This is the lower half of the computer housing that rides on a sewer robot's lift arms. x runs along the arms from their pivot, z square to them.
- Arms: inner faces 24 mm apart, upper edges at z 24.8.
- A fixed tower, 28 mm in radius and 23 mm wide, stands round the pivot.
- Between the arms, a cable duct fills x 78 to 186, z 3 to 14.5. Up to x 108 it is forked, with a gap of 11 mm for the camera cable's plug.
- The camera cable's plug comes in along x at z 9 and needs x 60 to 90 free. Other cables enter at both ends.
- Computer: 85 x 56 mm, holes 58 x 49 mm centred on x 114.5. It gives off 6 W, to be led out through a metal bridge from above the processor at x 117.5, z 50.8.
- Lid: 155 x 80 mm, from x 14, meeting this part at z 68.
- IP68 in sewage, 20 a year.

One piece has no joint below the lid, so the enclosure is milled from a block of 6061-T6 on both sides, then drilled from its sides and ends. Aluminium also carries the computer's heat into the walls.

The well is 127 x 70 mm with 5 mm side walls, just enough for an O-ring groove round its rim with 1.8 mm of wall outside. Ledges at z 34 are 9 mm thick, so the blind threads for the computer do not break through. Between them a trough goes down to z 29 and takes out metal. A land at z 50.8, joined to the side wall, seats the heat bridge.

Two feet reach down between the arms and are screwed from the sides. The lower one is stepped to clear the tower by about 1 mm at its nearest. It is hollowed as a sump, with a threaded hole at z 9 for the camera cable's socket. The other foot stops at z 15, above the duct.

The part in CadQuery (millimetres):

```python
"""Enclosure."""

import cadquery as cq

PITCH = {2: 0.4, 2.5: 0.45, 3: 0.5, 4: 0.7, 5: 0.8, 6: 1, 8: 1, 10: 1.5, 12: 1.5, 22: 1.5}
groove_w = 2
groove_deep = 1.15
groove_off = 2.2
arm_in = 12
box_x, box_half, box_z = (14, 169), 40, (25, 68)
well_x, well_half, well_r, well_floor, ledge_z = (27, 154), 35, 6.5, 29, 34
box_screws_at = [(x, s * 31) for x in (18.5, 164) for s in (-1, 1)]
box_feet_at = [(31, 19), (152, 19.5)]
sump_x, duct_z = (38, 54), 9
duct_edges = (3, 14.5)
computer_x, computer_holes = 114.5, (58, 49)  # Raspberry Pi hole pattern
trough = (20, 74)
chip_at = (3, -4)
bridge_half = 12
bridge_z = 50.8
bridge_seat_y = 29
bridge_x = computer_x + chip_at[0]
bridge_screws_at = [(bridge_x + s * 6.5, bridge_seat_y + 3) for s in (-1, 1)]
scan_gland_at, feed_gland_at = (-7, 53), (-15, 48)
SIDES = (1, -1)  # left, right


def corners_of(w, h, centre=(0, 0)):
    return [(centre[0] + a * w / 2, centre[1] + b * h / 2) for a in SIDES for b in SIDES]


def span(half, centre=0):
    return centre - half, centre + half


def block(xs, ys, zs, r):
    """A box between these limits, with its upright edges rounded."""
    (x0, x1), (y0, y1), (z0, z1) = xs, ys, zs
    return (
        cq.Workplane("XY", origin=(x0, y0, z0))
        .box(x1 - x0, y1 - y0, z1 - z0, centered=False)
        .edges("|Z")
        .fillet(r)
    )


def drill(body, plane, points, d, depth):
    """Holes from a workplane; a negative depth runs against its normal."""
    return body.copyWorkplane(plane).pushPoints(points).circle(d / 2).cutBlind(depth)


def tap(body, plane, points, d, depth, way=-1):
    """Blind threads, drilled three pitches deeper."""
    body = drill(body, plane, points, d, way * depth)
    return drill(body, plane, points, d - PITCH[d], way * (depth + 3 * PITCH[d]))


def well(zs, by=0):
    """The well's opening, grown by so much."""
    return block((well_x[0] - by, well_x[1] + by), span(well_half + by), zs, well_r + by)


low, rim = box_z
box = block(box_x, span(box_half), box_z, 1)

# Feet between the arms; the lower one is a sump for the camera cable
box = (
    box.union(block((26, 60), span(arm_in), (13, low), 1))
    .union(block((31, 60), span(arm_in), (1, 13), 1))
    .union(block((142, 162), span(arm_in), (duct_edges[1] + 0.5, low), 1))
)
for s in SIDES:
    box = tap(box, cq.Workplane("XZ", origin=(0, s * arm_in, 0)), box_feet_at, 4, 8.5, way=s)

# The well for the boards
bridge_seat = cq.Workplane("XY", origin=(bridge_x, well_half, ledge_z)).box(
    2 * bridge_half, 2 * (well_half - bridge_seat_y), bridge_z - ledge_z, centered=(True, True, False)
)
ledge = (
    well((ledge_z, bridge_z))
    .cut(bridge_seat)
    .edges("|Z")
    .filter(lambda e: abs(e.Center().x - bridge_x) < bridge_half + 1 and e.Center().y > bridge_seat_y + 1)
    .fillet(5.2)
)
half, end = trough
box = (
    box.cut(well((bridge_z, rim)))
    .cut(ledge)
    .cut(block((well_x[0], end), span(well_half), (well_floor, ledge_z), well_r))
    .cut(block(well_x, span(half), (well_floor, ledge_z), well_r))
    .cut(block(sump_x, span(7), (3, well_floor), 5.5))
)
box = tap(box, cq.Workplane("XY", origin=(0, 0, bridge_z)), bridge_screws_at, 3, 8)

# The O-ring groove round the opening
groove_z = (rim - groove_deep, rim)
box = box.cut(well(groove_z, groove_off + groove_w / 2).cut(well(groove_z, groove_off - groove_w / 2)))

box = tap(box, cq.Workplane("XY", origin=(0, 0, rim)), box_screws_at, 3, 8)
box = tap(box, cq.Workplane("XY", origin=(0, 0, ledge_z)), corners_of(*computer_holes, (computer_x, 0)), 2.5, 5.8)
box = drill(box, cq.Workplane("YZ", origin=(60, 0, 0)), [(0, duct_z)], 10, -10)
box = drill(box, cq.Workplane("YZ", origin=(box_x[1], 0, 0)), [scan_gland_at], 10, -18)
box = drill(box, cq.Workplane("YZ", origin=(box_x[0], 0, 0)), [feed_gland_at], 10, 16)

result = box
```
